Seal a plastic cover to the milled side of a robot's wrist, against rain and blown grit. The cover comes off for belt work and goes back on with the same seal.

The cover's rim is 5 mm wide and follows this outline: a circle of 100 mm radius round the origin, blended by 70 mm radii into an end of 70 mm radius round x = −190. Screws are at (88, 0), (−15, 87), (−15, −87) and (−248, 0). At each, a 10 mm collar on the cover touches the metal, in the middle of a pillar 20 mm across. The collars leave a gap of 1.4 mm everywhere else. The pressure must stay low, because the rim is thin and is held at only four places. We use 40 a year.

Four screws round a rim 0.9 m long can't press solid rubber evenly. Closed-cell foam seals at a light touch and soaks up no water. From 2 mm sheet, the 1.4 mm gap squeezes it by 30%, which is enough to close it and little enough to let it spring back.

The band is as wide as the rim, 5 mm. At each screw it grows into an ear 20 mm across, the size of the pillar, with a 10.4 mm hole. The collar passes through with 0.2 mm all round, so the ear seals the screw and also holds the limp band in place while the cover goes on.

A laser cuts it in one piece. Strip from a roll would waste less sheet, but it would leave a joint to leak.

The model, in build123d:

```python
"""Belt gasket."""

import math
from build123d import *

BELT_PITCH = 5
BELT_TEETH = 108
PULLEYS = {"Motor pulley": 30, "Reducer pulley": 34}
BELT_CENTRES = BELT_PITCH * (BELT_TEETH - sum(PULLEYS.values()) / 2) / 2
THIN_GASKET = 2
CHEEK_R = 100
ROOT_R = 70
COVER_RIM = 5
COVER_BOSS = 20
COVER_SCREWS = [(88, 0), (-15, 87), (-15, -87), (-BELT_CENTRES - 58, 0)]
COLLARS = {5: 10, 6: 12}  # round a cover's screws: they bear on the casting when the gasket is squeezed by 30%


def outline(points):
    """A flat face through corners (u, v), or (u, v, radius) where the corner is rounded."""
    spots, ends, edges = [Vector(*p[:2]) for p in points], [], []
    for k, (here, point) in enumerate(zip(spots, points)):
        before, after = spots[k - 1] - here, spots[(k + 1) % len(spots)] - here
        a, b, leg = before.normalized(), after.normalized(), 0
        if len(point) > 2:
            half = math.radians(a.get_angle(b)) / 2
            leg = min(point[2] / math.tan(half), 0.49 * before.length, 0.49 * after.length)
            crown = here + (a + b).normalized() * leg * (1 - math.sin(half)) / math.cos(half)
            edges.append(Edge.make_three_point_arc(here + a * leg, crown, here + b * leg))
        ends.append((here + a * leg, here + b * leg))
    edges += [Edge.make_line(ends[k - 1][1], ends[k][0]) for k in range(len(ends))]
    face = Face(Wire(edges))
    return face if face.normal_at().Z > 0 else -face


def spun(profile, at=Plane.XY):
    """A profile of (radius, height), revolved about the plane's normal."""
    return at.location * Solid.revolve(Plane.XZ * outline(profile), 360, Axis.Z)


def revolved(profile, at=Plane.XY, spots=((0, 0),), mode=Mode.ADD):
    solid = spun(profile)
    add([at.location * Pos(u, v) * solid for u, v in spots], mode=mode)


def tube(outside, inside, z0, z1, at=Plane.XY, spots=((0, 0),), mode=Mode.ADD):
    revolved([(inside / 2, z0), (outside / 2, z0), (outside / 2, z1), (inside / 2, z1)], at, spots, mode)


def prism(face, z0, z1, at=Plane.XY, mode=Mode.ADD):
    extrude(at.offset(z0) * face, z1 - z0, dir=at.z_dir, mode=mode)


def keyhole(inset=0):
    """The wrist seen from the side: the round cheek, blended into the root that holds the bend motor."""
    with BuildSketch() as side:
        Circle(CHEEK_R - inset)
        with Locations((-BELT_CENTRES / 2, 0)):
            SlotCenterToCenter(BELT_CENTRES, 2 * (ROOT_R - inset))
        fillet(side.vertices().filter_by_position(Axis.X, -CHEEK_R, -20), 70 + inset)
    return side.sketch.face()


outer = keyhole()
inner = keyhole(COVER_RIM)
spots = COVER_SCREWS
boss = COVER_BOSS
thread = 5

with BuildPart() as opening:
    prism(inner, -1, THIN_GASKET + 1)
    tube(boss, 0, -1, THIN_GASKET + 1, spots=spots, mode=Mode.SUBTRACT)
with BuildPart() as gasket:
    prism(outer, 0, THIN_GASKET)
    add(opening.part, mode=Mode.SUBTRACT)
    tube(COLLARS[thread] + 0.4, 0, 0, THIN_GASKET, spots=spots, mode=Mode.SUBTRACT)

result = gasket.part
```
